A robot joint has a narrow groove round its housing that must be closed against dust and still open by hand, since the joint's coupling screws lie beneath. The groove's floor is a neck 70.4 mm in diameter. Measured from the joint's output face, one side is a loose PTFE ring whose back lies at 6.1 mm, and the other is the housing's shoulder at 11.6 mm. The PTFE ring rubs on the turning flange and needs a light, steady push toward it. The housing beside the groove is 75 mm in diameter, and the seal may stand up to 2 mm proud of it. Expect traces of gear grease and 10 to 35 °C. Yearly number: 450.

Sealing, pushing and coming off by hand all point to an elastic ring. NBR stands the grease, and as closed-cell sponge it pushes lightly enough. Sponge swells as it leaves a mould, so the ring is cut by water jet from 6.3 mm sheet, which suits a plain closed ring at 450 a year, with no joint in its circumference.

The bore is cut at 68.8 mm, about 2 % under the neck, so the ring grips without adhesive and can still be lifted over the housing with a finger or a blunt tool. The groove is 5.5 mm wide and the ring about 6.3 mm, so it is squeezed by roughly an eighth. That closes both side faces and keeps the PTFE ring against the flange. In solid NBR the push would not be light: at a modulus of about 3 MPa, an eighth of squeeze on a face of 700 mm² gives some 260 N, and at a friction of 0.1 nearly 1 N m of drag on a joint rated at 11 N m. The sponge is a grade that takes about 0.05 MPa to squeeze by a quarter, so at an eighth it pushes with about 20 N and drags with less than 0.1 N m.

The outside diameter is cut at 75 mm. Stretched onto the neck, the ring stands a little under 1 mm proud of the housing, since sponge hardly bulges when squeezed; that is inside the 2 mm allowed. The section is a plain rectangle, so it can go on either way round.

CAD program (FreeCAD, mm):

```python
"""Small seal ring: closed-cell NBR sponge, cut by water jet from 6.3 mm sheet."""

import FreeCAD as App
import Part
from FreeCAD import Vector

STRETCH, SQUEEZE = 0.98, 0.12  # rubber rings are made 2 % under their seats; a seal ring is squeezed along its axis too
r = 37.5
ring, neck, neck_r = 6.1, 11.6, 35.2

inner = round(STRETCH * neck_r - 0.05, 1)
low = round(neck - (neck - ring) / (1 - SQUEEZE), 1)
high = neck

base = Vector(0, 0, low)
result = Part.makeCylinder(r, high - low, base).cut(Part.makeCylinder(inner, high - low, base))
Part.show(result)
```
